In a micro servo's reduction train, this rotating part takes drive from a small steel pinion and passes it to the output wheel, while it runs on a fixed, hardened 1 mm pin. Both mates turn about one axis 5.7 mm from the pin, and heights count from the hub of the gear below on the same pin: the driving pinion (11 teeth, module 0.2, shift +0.55, tip 2.78 mm) has teeth up to 1.25 mm, and the brass output wheel (29 teeth, module 0.3, shift −0.35, tip 9.0 mm) spans 1.39 to 4.39 mm; a fixed sleeve ends the room at 4.59 mm. All teeth have a 20° pressure angle, the output wheel carries 0.2 N m at stall, and the yearly need is 200,000, greased for life.

The centre distance fixes both tooth counts: 57 − 11 = 46 at module 0.2, and 38 − 29 = 9 at module 0.3. The small end carries 0.2 N m / 4.35 mm = 46 N, and the 46-tooth wheel about 14 N, so a wheel 1.0 mm wide is enough.

Wheel and pinion are one piece. The pinion stands directly on the 9.42 mm wheel, where a hob has no room to run out. Metal injection moulding makes both at once in 42CrMo4, which is then hardened against wear.

The wheel ends 0.35 mm below the output wheel, so the two clear when they float. The pinion's teeth go on to cover the output wheel's 3 mm face. A plain hub, 0.1 mm high and just smaller than the tooth roots, is the upper thrust face, so no tooth ends rub on the sleeve. At 4.51 mm overall, it has 0.08 mm of room between its neighbours.

The bore is 1.02 mm, with a lead-in from below. Moulding alone holds so small a bore to about ±0.03 mm, which could use up its 0.02 mm of play on the pin, so it is moulded undersize and reamed before hardening.

The model, in FreeCAD:

```python
"""Third gear. z = 0 is its underside, 0.04 mm above the hub below when it floats midway. DECK and the constants in _Z count from the base of the servo's case."""

import math
import FreeCAD as App
import Part
from FreeCAD import Vector

DECK = 14.6
THRUST_H = 0.1
PRESSURE_ANGLE = 20
FINE = dict(module=0.2, dedendum=1.35, backlash=0.02)  # backlash is each gear's share
COARSE = dict(module=0.3, dedendum=1.25, backlash=0.012)
FIRST_WHEEL = dict(FINE, teeth=45, shift=-0.6, tip=9.2, width=0.6)
SECOND_WHEEL = dict(FINE, teeth=47, shift=-0.6, tip=9.64, width=0.6)
THIRD_WHEEL = dict(FINE, teeth=46, shift=-0.55, tip=9.42, width=1.0)
THIRD_PINION = dict(COARSE, teeth=9, shift=0.35, tip=3.5)
OUTPUT_WHEEL = dict(COARSE, teeth=29, shift=-0.35, tip=9.0, width=3.0)
END_PLAY, GAP, HUB_H = 0.04, 0.35, 0.1
RUNNING_PLAY = 0.02
BREAK = 0.1
PIN_D = 1.0
FIRST_Z = DECK + THRUST_H + END_PLAY
SECOND_Z = FIRST_Z + FIRST_WHEEL["width"] + GAP
THIRD_Z = SECOND_Z + SECOND_WHEEL["width"] + GAP
OUTPUT_Z = THIRD_Z + THIRD_WHEEL["width"] + GAP
WHEEL_TOP = OUTPUT_Z + OUTPUT_WHEEL["width"]
SLEEVE_Z = WHEEL_TOP + 2 * HUB_H
Z_AXIS = Vector(0, 0, 1)


def root_diameter(gear):
    return gear["module"] * (gear["teeth"] + 2 * (gear["shift"] - gear["dedendum"]))


def hub_diameter(pinion):
    return root_diameter(pinion) - 2 * RUNNING_PLAY


def tooth_gaps(gear):
    """All the gaps of an involute gear, one of them on -x. Their bottoms are rounded."""
    teeth, module, angle = gear["teeth"], gear["module"], math.radians(PRESSURE_ANGLE)
    root, base, outer = root_diameter(gear) / 2, module * teeth / 2 * math.cos(angle), gear["tip"] / 2 + 0.01
    half_tooth = (math.pi / 2 + 2 * gear["shift"] * math.tan(angle) - gear["backlash"] / module) / teeth

    def flank(radius, side):
        roll = math.acos(min(base / radius, 1))
        turn = math.pi / teeth - half_tooth - (math.tan(angle) - angle) + (math.tan(roll) - roll)
        return Vector(radius * math.cos(turn), side * radius * math.sin(turn), 0)

    foot = root + 0.15 * module
    start = max(foot, base)

    def involute(side):
        curve = Part.BSplineCurve()
        curve.interpolate([flank(start + (outer - start) * (k / 4) ** 1.5, side) for k in range(5)])
        return curve.toShape()

    edges = [
        involute(-1),
        Part.Arc(flank(outer, -1), Vector(outer, 0, 0), flank(outer, 1)).toShape(),
        involute(1),
    ]
    if foot < base:
        edges.append(Part.LineSegment(flank(base, 1), flank(foot, 1)).toShape())
    edges.append(Part.Arc(flank(foot, 1), Vector(root, 0, 0), flank(foot, -1)).toShape())
    if foot < base:
        edges.append(Part.LineSegment(flank(foot, -1), flank(base, -1)).toShape())
    gap = Part.Face(Part.Wire(edges))
    return [gap.rotated(Vector(), Z_AXIS, 180 + 360 * k / teeth) for k in range(teeth)]


def toothed_disc(gear, height):
    # The half turn puts the cylinder's seam on -x, in a tooth gap
    disc = Part.makeCylinder(gear["tip"] / 2, height).rotated(Vector(), Z_AXIS, 180)
    return disc.cut([gap.extrude(Vector(0, 0, height)) for gap in tooth_gaps(gear)])


def bore_lead_in(shaft):
    radius = (shaft + RUNNING_PLAY) / 2
    return Part.makeCone(radius + BREAK, radius, BREAK)


wheel = THIRD_WHEEL
pinion = THIRD_PINION
shaft = PIN_D
height = SLEEVE_Z - END_PLAY - THIRD_Z

gear = toothed_disc(wheel, wheel["width"])
gear = gear.fuse(toothed_disc(pinion, height - HUB_H)).removeSplitter()
gear = gear.fuse(Part.makeCylinder(hub_diameter(pinion) / 2, height)).removeSplitter()
gear = gear.cut(Part.makeCylinder((shaft + RUNNING_PLAY) / 2, height + 2, Vector(0, 0, -1)))
gear = gear.cut(bore_lead_in(shaft))

result = gear.removeSplitter()
Part.show(result)
```
